Six thin blades close a camera lens from 30.4 to 7.6 mm in five stops, and this ring drives them, turning 26° from stop to stop. Heights count from the floor of the anodised aluminium barrel, bored 59 mm, on which the blades lie: blades to 0.6 mm, their 2 mm pivot pins, on a 26.7 mm radius, to 1.1 mm, their lugs, 1.3 mm wide, to 2.3 mm, a driver from the outer ring at 4.6 mm, and the next part's face, with a 1.5 mm sprung ball at 26 mm radius, at 6.7 mm. Seen from that next part, the ball is in line with a pivot pin, the driver stands 169° anticlockwise from it at the middle stop, each lug lies anticlockwise of its own pivot, and the ring turns clockwise to close the blades. Each blade's working edge lies 6 mm from its pivot and its lug 12.8 mm from it, moving from 26 to 19 mm radius as the lens closes; forces are those of a fingertip, stray light must not reflect, and 200 are made a year.

The ring slides against an anodised aluminium bore and carries fine grooves and a small thread, so I make it from free-cutting brass, turned from tube, and paint it black against reflections, all but the thread and the rim, which has only 0.05 mm a side in the bore.

It is 58.9 mm across, with a 34 mm bore that stays outside the full opening, and stands from 0.65 to 6.6 mm, which leaves 0.1 mm below the next part. Outside 50.6 mm diameter the underside is stepped up by 0.6 mm to clear the pivot pins.

Six cam grooves, 1.6 mm wide and 1.9 mm deep, follow the lugs' path through all five stops, so equal turns give equal stops. They end 1.3 mm outside the bore.

Five conical dimples on top, 26° apart, catch the ball. An M2 thread in the rim takes the driver at 4.6 mm, with about 1 mm of brass between it and the grooves.

The model, in FreeCAD:

```python
"""Iris ring. The barrel's floor, from which heights count, lies at z = 36."""

import FreeCAD as App
import Part
from FreeCAD import Vector
from math import acos, atan2, cos, degrees, hypot, radians, sin, sqrt

PITCH = {2: 0.4, 2.5: 0.45, 3: 0.5, 4: 0.7, 5: 0.8}  # ISO metric coarse


def polar(r, angle, about=(0, 0)):
    return about[0] + r * cos(radians(angle)), about[1] + r * sin(radians(angle))


IRIS_FLOOR, IRIS_PIVOT_R, BLADE_EDGE, IRIS_OPEN, BLADES = 36, 26.7, 6, 15.2, 6
LUG = (-12, 4.4)
STOPS, SET_STOP, STOP_TURN, STOP_INDEX = range(5), 2, 26, -11  # f/3.5 to f/14
IRIS_RING_Z = IRIS_FLOOR + 0.65
CELL_Z = 42.7
DETENT_R = 26
DRIVER_Z = 40.6
DRIVER = Vector(*polar(34.6, STOP_INDEX + 180), DRIVER_Z)
DRIVER_NORMAL = Vector(*polar(1, STOP_INDEX + 180), 0)


def arc_slot(points, width, depth):
    """A round-ended slot along an arc through three points, up from the ring's underside."""
    start, middle, end = [Vector(*p, IRIS_RING_Z) for p in points]
    arc = Part.Arc(start, middle, end).toShape()
    centre = arc.Curve.Center

    def beside(point, distance):
        spoke = point - centre
        return centre + spoke * (1 + distance / spoke.Length)

    r = width / 2
    start_tip = start - arc.tangentAt(arc.FirstParameter) * r
    end_tip = end + arc.tangentAt(arc.LastParameter) * r
    outline = Part.Wire([
        Part.Arc(beside(start, r), beside(middle, r), beside(end, r)).toShape(),
        Part.Arc(beside(end, r), end_tip, beside(end, -r)).toShape(),
        Part.Arc(beside(end, -r), beside(middle, -r), beside(start, -r)).toShape(),
        Part.Arc(beside(start, -r), start_tip, beside(start, r)).toShape(),
    ])
    return Part.Face(outline).extrude(Vector(0, 0, depth))


def tap(body, origin, normal, d, depth):
    """A thread at its major diameter, and the core hole beyond it."""
    thread = Part.makeCylinder(d / 2, depth, origin, -normal)
    core = Part.makeCylinder(round(d - PITCH[d], 1) / 2, depth + 2 * PITCH[d], origin, -normal)
    return body.cut(thread).cut(core)


def blade_angle(stop):
    """Each stop brings a blade's edge nearer to the axis by the root of 2."""
    return degrees(acos((IRIS_OPEN / sqrt(2) ** stop + BLADE_EDGE) / IRIS_PIVOT_R)) - 90


def cam_track(k):
    """Where a blade's lug lies in the iris ring at each stop."""
    track = []
    for stop in STOPS:
        turn = STOP_TURN * (stop - SET_STOP) + 360 / BLADES * k
        lug_angle = turn + blade_angle(stop) + degrees(atan2(LUG[1], LUG[0]))
        track.append(polar(hypot(*LUG), lug_angle, about=polar(IRIS_PIVOT_R, turn)))
    return track


top = CELL_Z - 0.1
step = IRIS_RING_Z + 0.6
ring = Part.makeCylinder(50.6 / 2, 0.6, Vector(0, 0, IRIS_RING_Z))
ring = ring.fuse(Part.makeCylinder(58.9 / 2, top - step, Vector(0, 0, step)))
ring = ring.cut(Part.makeCylinder(34 / 2, top - IRIS_RING_Z + 2, Vector(0, 0, IRIS_RING_Z - 1)))

for k in range(BLADES):
    for half in (cam_track(k)[:3], cam_track(k)[2:]):
        ring = ring.cut(arc_slot(half, 1.6, 1.9))

for stop in STOPS:
    place = Vector(*polar(DETENT_R, STOP_TURN * (stop - SET_STOP)), top)
    ring = ring.cut(Part.makeCone(0.6, 0, 0.6, place, Vector(0, 0, -1)))

result = tap(ring, DRIVER, DRIVER_NORMAL, 2, 8.6).removeSplitter()
Part.show(result)
```
